We need the base of a small servo case, 200,000 a year. It closes the underside, backs up the motor, keeps the circuit board in place and lets the lead out. Heights are from the base, x from mid-length.

- Middle case: 28 x 13.3 mm, seam at 5.9, inside 25.8 x 11.1. Its screw posts fill the corners beyond x ±10.45 and y ±3.15, and meet the walls in a radius of 0.45.
- Screws: four, 1.4 mm, at ±12.3, ±5, driven from below. Their heads are 2.5 across and 1.1 high, and must not stand out under the base.
- Motor: 12 mm round with flats 10 apart, at x -6.75, rear face at 1.8, terminals down to 1.2. Two foam pads, 1.2 thick when free, go under it and should be squeezed by a third.
- Board: from x -0.5 to 12.7, 10.7 wide, underside at 6.8; ledges of the middle case stop it from above.
- Lead: axis at 4.1 through the +x end wall, in a soft grommet whose neck is 5 wide and 4 high and fits a wall 1.1 thick.

The pads want 0.8 mm between motor and floor, which puts the floor's top at 1.0 mm. ABS, injection moulded, gives this thin tray in one shot.

The screw heads decide the corners. Each is relieved by 1.1 mm, the height of the head, so the heads finish level with the base. The room inside steps up over the reliefs to keep a wall of 1.1 mm there, except at two spots where the motor's pocket thins it to about 0.5 mm.

Four ribs on the side walls run on past the seam as tongues, up to 6.8 mm. They locate the middle case across its width and, against its +x posts, one way along its length, with 0.1 mm of play at the flat faces; the other way only the screws do. They also hold the board under its ledges, so it needs no screws.

The two tongues beside the +x posts each have one upright edge rounded by 0.35 mm, the one toward post and side wall. A square corner would run about 0.05 mm into the radius between the two; the rounding leaves 0.1 mm of play there too.

The grommet's notch is open at the seam, so the grommet is laid in and trapped when the case closes. The mould's halves shut along the sides of the notch, so these lean in by 3°. That also squeezes the soft neck a little, as does the notch's height of 3.6 mm.

The part in CadQuery (millimetres):

```python
"""Bottom cover."""

import math
import cadquery as cq

LENGTH, WIDTH, CORNER_R = 28, 13.3, 1
LOWER_SEAM = 5.9
EDGE_R = 0.6
RELIEF_EDGE_R = 0.2
DRAFT, SHUT_OFF_DRAFT = 0.55, 3
WALL = 1.1
FLOOR = 1
INSIDE_R = 0.3
ROOM_CORNER_R = 0.45
DECK_UNDER = 16.8
LEAD_IN = 0.2
RELIEF_X, RELIEF_Y, RELIEF_H, FOOT_CORNER_R = 10.9, 3.65, 1.1, 0.8
SCREW_X, SCREW_Y = 12.3, 5
POST_R = 1.85
SCREW_CLEAR_D = 1.6
OUTPUT_X = 6.6
OUTPUT_CENTRES = 7.2
MOTOR_CENTRES = 6.15
MIDDLE_X = OUTPUT_X - OUTPUT_CENTRES
MOTOR_X = MIDDLE_X - MOTOR_CENTRES
MOTOR_D, MOTOR_FLATS, MOTOR_L = 12, 10, 15
MOTOR_POCKET_PLAY = 0.13
MOTOR_END_PLAY = 0.2
MOTOR_REAR = DECK_UNDER - MOTOR_L
BOARD_Z = 6.8
BOARD_FROM = -0.5
LEDGE_L = 1.2
TONGUE_Y = 4.3
TONGUE_PLAY = 0.1
LEAD_Z = 4.1
NECK_W, NECK_H = 5, 2 * (LOWER_SEAM - LEAD_Z)  # the notch in the bottom cover
CORNERS = [(sx, sy) for sx in (-1, 1) for sy in (-1, 1)]
SCREWS = [(sx * SCREW_X, sy * SCREW_Y) for sx, sy in CORNERS]
POST_X = SCREW_X - POST_R
ROOM_X, ROOM_Y = LENGTH / 2 - WALL, WIDTH / 2 - WALL


def prism(plan, z0, z1, edge_r=0.0):
    """A plan raised from height z0 to z1, above or below. It narrows toward z1 by its draft, and may be rounded there."""
    plane = cq.Plane((0, 0, z0), (1, 0, 0), (0, 0, z1 - z0))
    solid = cq.Workplane(plane).placeSketch(plan).extrude(abs(z1 - z0), taper=DRAFT)
    if edge_r:
        solid = solid.faces(">Z" if z1 > z0 else "<Z").edges().fillet(edge_r)
    return solid


def footprint():
    """The outside of the case in plan."""
    return cq.Sketch().rect(LENGTH, WIDTH).vertices().fillet(CORNER_R).reset()


def cross(x, y, inner_x, inner_y, outer_r, inner_r):
    """A rectangle reaching to x and y, less its four corners beyond inner_x and inner_y, with rounded corners."""
    return (
        cq.Sketch()
        .rect(2 * x, 2 * inner_y)
        .rect(2 * inner_x, 2 * y)
        .clean()
        .vertices("not (<X or >X or <Y or >Y)")
        .fillet(inner_r)
        .reset()
        .vertices("<X or >X or <Y or >Y")
        .fillet(outer_r)
        .reset()
    )


def both_sides(x0, x1, y0, y1):
    """A rectangle in plan and its mirror image across the length of the case."""
    x, y = (x0 + x1) / 2, (y0 + y1) / 2
    return cq.Sketch().push([(x, y), (x, -y)]).rect(x1 - x0, y1 - y0).reset()


def neck(x0, x1, above, lean):
    """The notch for the grommet from x0 to x1 about the lead's axis, made higher above; its sides lean in from the seam down."""
    slope = math.tan(math.radians(lean))
    bottom, top = NECK_W / 2 - NECK_H * slope, NECK_W / 2 + above * slope
    return (
        cq.Workplane("YZ", origin=(x0, 0, LEAD_Z))
        .polyline([
            (-bottom, -NECK_H / 2),
            (bottom, -NECK_H / 2),
            (top, NECK_H / 2 + above),
            (-top, NECK_H / 2 + above),
        ])
        .close()
        .extrude(x1 - x0)
        .edges("|X and <Z")
        .fillet(EDGE_R)
    )


wall_y, tongue_y, tongue_x = ROOM_Y + WALL / 3, ROOM_Y - TONGUE_PLAY, POST_X - TONGUE_PLAY

# Upper part, then the foot, whose corners are relieved for the screw heads
foot = cross(LENGTH / 2, WIDTH / 2, RELIEF_X, RELIEF_Y, FOOT_CORNER_R, SCREW_X - RELIEF_X)
cover = prism(footprint(), LOWER_SEAM, RELIEF_H, edge_r=RELIEF_EDGE_R)
cover = cover.union(prism(foot, LOWER_SEAM, 0, edge_r=EDGE_R))

# Room, kept one wall away from the reliefs
room = cross(ROOM_X, ROOM_Y, POST_X, SCREW_Y - POST_R, ROOM_CORNER_R, POST_R)
cover = cover.cut(prism(room, LOWER_SEAM, RELIEF_H + WALL))
floor = cross(
    ROOM_X - LEAD_IN, ROOM_Y - LEAD_IN, RELIEF_X - WALL, RELIEF_Y - WALL, ROOM_CORNER_R, ROOM_CORNER_R
)
cover = cover.cut(prism(floor, RELIEF_H + WALL, FLOOR, edge_r=INSIDE_R))

motor_round = cq.Sketch().push([(MOTOR_X, 0)]).circle(MOTOR_D / 2 + MOTOR_POCKET_PLAY).reset()
motor_flats = cq.Sketch().push([(MOTOR_X, 0)]).rect(2 * MOTOR_D, MOTOR_FLATS + 2 * MOTOR_POCKET_PLAY).reset()
motor_end = MOTOR_REAR - MOTOR_END_PLAY
cover = cover.cut(
    prism(motor_round, LOWER_SEAM, motor_end).intersect(prism(motor_flats, LOWER_SEAM, motor_end))
)

# Four ribs that run on as tongues: they locate the middle case and shut the board in under its ledges
grow = (LOWER_SEAM - FLOOR) * math.tan(math.radians(DRAFT))
for x0, x1 in ((tongue_x - LEDGE_L, tongue_x), (BOARD_FROM, BOARD_FROM + LEDGE_L)):
    ribs = both_sides(x0 - grow - LEAD_IN, x1 + grow + LEAD_IN, TONGUE_Y, wall_y)
    cover = cover.union(prism(ribs, FLOOR, LOWER_SEAM))
    tongues = both_sides(x0, x1, TONGUE_Y + grow, tongue_y)
    if x1 == tongue_x:  # rounded to clear the radius between the middle case's post and side wall
        tongues = tongues.vertices(">X and (<Y or >Y)").fillet(ROOM_CORNER_R - TONGUE_PLAY).reset()
    cover = cover.union(prism(tongues, LOWER_SEAM, BOARD_Z))

# Notch for the grommet, whose sides lean since the mould's halves shut along them, and the screw holes
cover = cover.cut(neck(ROOM_X - LEAD_IN, LENGTH / 2 + WALL, WALL, SHUT_OFF_DRAFT))
screw_holes = (
    cq.Workplane("XY", origin=(0, 0, RELIEF_H))
    .pushPoints(SCREWS)
    .circle(SCREW_CLEAR_D / 2)
    .extrude(LOWER_SEAM - RELIEF_H, taper=-DRAFT)
)
cover = cover.cut(screw_holes)

result = cover
```
